A flat latch piece turns 90 degrees on a knob's shaft and locks a module into its shelf. All sizes are in mm from the shaft's axis, seen from the front. "Out" is toward the module's near side wall.

1. The shaft ends in a 2.9 square, to be riveted over. A washer, 9 across, lies in front of the piece, and 3.2 of depth is free behind the washer.
2. The module's top is 6 above the axis. The shelf's roof has its underside at 7.05 and its top face at 7.85, which must not be passed.
3. The roof slot runs from 11.3 to 2.3 inward. The module's own top window ends 4.3 inward, and this edge is the locked stop.
4. Open, the piece must lie below the module's top and stop against a folded wall. The wall's top is 6 below the axis. Its bend is 2.3 out, level with the washer's back face.
5. A spring leaf stands 3.1 out. It can be pushed 0.9 further and should hold the piece at both ends of the turn.
6. Turning should pull the module in over the last part of its travel.
7. Load when locked: 100 N, pulling the module forward.

We need 20,000 a year.

I stamp the piece from 1.5 mm hard 301 stainless strip, since it has to slide on a sheet edge and carry load on a thin tooth.

- **Tooth:** it hangs below the hub when open. A quarter turn brings it up to 7.8 mm above the axis, 0.75 mm into the roof and 0.05 mm below its top face. Its side then meets the window's edge.
- **Strength:** 100 N acts about 3.4 mm beyond the tooth's root, which is 4.7 mm wide: 340 / 1.76 mm³ = 193 MPa, low for hard strip. The hub beside the square hole, about 10 mm from the load, carries a larger moment and is to be tested.
- **Heel:** it reaches 2.3 mm outward and stops the piece when open.
- **Cam:** the hub's rounded nose reaches about 4 mm from the axis, and its flanks about 3 mm. The leaf must be lifted halfway through the turn, then pushes the piece on to its stop.
- **Ramp:** ground at 32 degrees on the front face. It is deepest at the corner that rises first and runs out at the far end, which bears the load.

The model, in CadQuery:

```python
"""Pawl."""

import math
import cadquery as cq

HEIGHT = 41
MID = HEIGHT / 2
LATCH = (49.3, 14.5)
SQUARE = 2.9
PAWL_T, PAWL_HUB, PAWL_REACH, PAWL_CATCH = 1.5, 4, 9, 1.8
NOSE, FLANK, RAMP, RAMP_ANGLE = 3.15, 3, 1, 32  # the cam on the pawl's hub; the tooth's ramp draws the module home
WINDOW_W = 90
BASE_W = 108
BASE_T = 1
INNER = BASE_W / 2 - BASE_T
FRONT_T = 1.2


def rounded(corners, thickness):
    """A plate from corners (x, y, radius)."""
    plate = cq.Workplane("XY").polyline([c[:2] for c in corners]).close().extrude(thickness)
    for x, y, r in corners:
        if r:
            plate = plate.edges("|Z").edges(cq.selectors.NearestToPointSelector((x, y, thickness / 2))).fillet(r)
    return plate


HEEL, THROAT, TOOTH = INNER - FRONT_T - 0.2 - LATCH[0], LATCH[0] - WINDOW_W / 2, MID - LATCH[1] + PAWL_CATCH
PAWL = [(HEEL, -PAWL_REACH, 0.8), (HEEL, -PAWL_HUB, 0.8), (FLANK, -HEEL, 2), (NOSE, NOSE, 1.1), (-PAWL_HUB, FLANK, 3),
        (-PAWL_HUB, -THROAT, 0.8), (-TOOTH, -THROAT, 0.8), (-TOOTH, -PAWL_REACH, 0.8)]
RAMP_EDGE = [(-TOOTH, -THROAT), (-TOOTH - RAMP / math.tan(math.radians(RAMP_ANGLE)), -PAWL_REACH)]

near, far = (cq.Vector(x, y, PAWL_T - RAMP) for x, y in RAMP_EDGE)
above_ramp = (
    cq.Workplane(cq.Plane(origin=near, xDir=far - near, normal=(0, 0, 1)))
    .transformed(rotate=(RAMP_ANGLE, 0, 0))
    .rect(60, 60)
    .extrude(20)
)
square_hole = cq.Workplane("XY").rect(SQUARE + 0.1, SQUARE + 0.1).extrude(PAWL_T)

result = rounded(PAWL, PAWL_T).cut(square_hole).cut(above_ramp)
```
